Job: carry the upper arm's tube on the output of the shoulder gear, and let four cables pass from the tube to the outside. Two a year, outdoors in dust.

Gear side, from the output sleeve's end face outward: the sleeve has M3 threads, four on a 24 mm circle, and a 32.96 mm nose. A spring washer (33.2 to 39.6 mm) needs a face at -2.6. A fixed ring, 41.5 inside and 54 outside, ends at -1.6. A fixed 3 mm pin at radius 24.5 reaches +0.3. Seen from the tube's direction it travels from 90° to 240°, and must stop 2° beyond each end.

Tube side: a saddle of 22 mm seat radius spans +2.5 to +22.5. Its hollow 12.96 mm dowel sits at +12.5 and ends 18.7 mm from the axis. Four M2.5 screws, at ±45° and ±5.5 mm from the dowel, end at 18.5.

The cables' plugs are 4.5 mm across and must be drawn through by hand. Stall torque is 8.4 N m; a knock on the arm can bring 17 N m before the joint's brake slips. Keep sand from the gear.

I make it a cup: a closed floor toward the gear and a 44 mm barrel that fits the saddle. It is turned from 7075, and the side holes are drilled and the stop's groove is milled afterwards.

The barrel is bored to 37 mm. The 3.5 mm wall gives the saddle's screws their full thread and the dowel 3.3 mm of seat. The saddle pushes the dowel sideways, about 20 mm from the axis: with 8.4/0.020 = 420 N at stall, and 17/0.020 = 850 N in a knock. At the dowel's sides the round barrel leaves only 2.3 mm of seat, so a knock brings 850/(12.96 × 2.3) = 29 MPa, still little for 7075.

The 3 mm floor takes the four M3 screws and has no other opening, so sand in the barrel can't reach the gear. The far end stays open at +23.5. A hand can guide the cables there, and a cap can close it later. A 10 mm hole, a quarter turn from the tube, lets the plugs out one after another.

Underneath, a 40.7 mm ring presses the spring washer and keeps 0.4 mm from the fixed ring, as a labyrinth. The pin runs in an arc groove in the 54 mm rim, 3.2 mm wide and 2 deep.

CAD program (FreeCAD, mm):

```python
"""Shoulder hub. z runs outward along the joint's axis, and the output sleeve's end face lies at z = 28.5. The tube is on +x; angles run anticlockwise, seen from the open end."""

import math
import FreeCAD as App
import Part
from FreeCAD import Vector

CLEAR = {1.6: 1.8, 2: 2.4, 2.5: 2.9, 3: 3.4, 4: 4.5}  # clearance holes, ISO 273
LEAD = 0.4  # lead-in chamfers
EDGE = 0.2  # broken edges of thin walls
DOWEL_D = 3
STOP_PLAY = 0.2  # a stop's slot is this much wider than its pin

bearing, bearings_z = (35, 44, 5), (9, 19)
shoulder_out, barrel, ring_pcd = 41.5, 54, 49
sleeve_end, out_pcd, out_screw = 28.5, 24, 3
hub_floor, tube_z, nose = 3, 41, 33
washer = (33.2, 39.6, 0.5, 1.9)  # bore, outside, sheet, fitted height (3.55 free)

RETAINER_T, RETAINER_PILOT, LABYRINTH, STOP_DEEP, OVERRUN = 2, 0.5, 0.4, 2, 2  # OVERRUN: degrees from the end of a range to its stop
RETAINER_GAP = 0.4
rings_end = bearings_z[1] + bearing[2]
housing_end = rings_end + RETAINER_PILOT
retainer_top = housing_end + RETAINER_GAP + RETAINER_T
hub_z = retainer_top + LABYRINTH
SHOULDER_RANGE = (0, 150)
HUB_RIM_T = 3.5
BARREL_D = 44
BARREL_END = 11
BARREL_SEAT_D = 37
HARNESS_HOLE = 10
SADDLE_SCREW_ANGLE = 45
SADDLE_SCREW_Z = 5.5
PILOT_D = 13
UP = Vector(0, 0, 1)


def polar(r, angle, z=0):
    return Vector(r * math.cos(math.radians(angle)), r * math.sin(math.radians(angle)), z)


def circle_of(pcd, n, start=0, z=0):
    return [polar(pcd / 2, start + k * 360 / n, z) for k in range(n)]


def half_section(*corners):
    """A turned piece's section from (diameter, z) corners; a third number chamfers that corner."""
    points, spots = [], [Vector(c[0] / 2, 0, c[1]) for c in corners]
    for k, (corner, spot) in enumerate(zip(corners, spots)):
        if len(corner) > 2:
            for other in (spots[k - 1], spots[(k + 1) % len(spots)]):
                points.append(spot + (other - spot).normalize() * corner[2])
        else:
            points.append(spot)
    return Part.Face(Part.makePolygon(points + [points[0]]))


def drill(place, outward, d, depth):
    """A hole's cylinder, from 1 mm outside the face to its depth."""
    return Part.makeCylinder(d / 2, depth + 1, place + outward, outward * -1)


def drill_radial(angle, z, d, depth):
    """A hole in the barrel's round face."""
    return drill(polar(BARREL_D / 2, angle, z), polar(1, angle), d, depth)


def stop_slot(z, r, start, end, pin=DOWEL_D):
    """The slot in which a stop pin runs from one angle to the other."""
    slack = math.degrees(STOP_PLAY / 2 / r)
    a, b = start + slack, end - slack
    half = (pin + STOP_PLAY) / 2
    inner, outer, middle = r - half, r + half, (a + b) / 2
    arcs = [
        Part.Arc(polar(outer, a, z), polar(outer, middle, z), polar(outer, b, z)),
        Part.Arc(polar(outer, b, z), polar(r, b, z) + polar(half, b + 90), polar(inner, b, z)),
        Part.Arc(polar(inner, b, z), polar(inner, middle, z), polar(inner, a, z)),
        Part.Arc(polar(inner, a, z), polar(r, a, z) + polar(half, a - 90), polar(outer, a, z)),
    ]
    return Part.Face(Part.Wire([arc.toShape() for arc in arcs]))


STOP_PIN_ANGLE = 90
MOUTH_ANGLE = 270

turn = [STOP_PIN_ANGLE + a for a in SHOULDER_RANGE]
floor, end = sleeve_end + hub_floor, tube_z + BARREL_END

# The hub seats on the sleeve's end and presses the wave washer.
face, d = rings_end + washer[3], shoulder_out - 2 * LABYRINTH
hub = half_section(
    (0, sleeve_end),
    (nose, sleeve_end),
    (nose, face, LEAD),
    (d, face, EDGE),
    (d, hub_z),
    (barrel, hub_z, EDGE),
    (barrel, hub_z + HUB_RIM_T, LEAD),
    (BARREL_D, hub_z + HUB_RIM_T),
    (BARREL_D, end, EDGE),
    (BARREL_SEAT_D, end, LEAD),
    (BARREL_SEAT_D, floor),
    (0, floor),
).revolve(Vector(0, 0, 0), UP, 360)

cuts = [drill(p, UP, CLEAR[out_screw], hub_floor) for p in circle_of(out_pcd, 4, 45, floor)]
cuts.append(stop_slot(hub_z, ring_pcd / 2, turn[0] - OVERRUN, turn[1] + OVERRUN).extrude(UP * STOP_DEEP))

# For the saddle at tube_z, on +x, and for the leads that cross the joint.
cuts.append(drill_radial(0, tube_z, PILOT_D, BARREL_D / 4))
for a in (-1, 1):
    for b in (-1, 1):
        cuts.append(drill_radial(a * SADDLE_SCREW_ANGLE, tube_z + b * SADDLE_SCREW_Z, 2.5, BARREL_D / 8))
cuts.append(drill_radial(MOUTH_ANGLE, tube_z, HARNESS_HOLE, BARREL_D / 4))

for tool in cuts:
    hub = hub.cut(tool)

result = hub
Part.show(result)
```
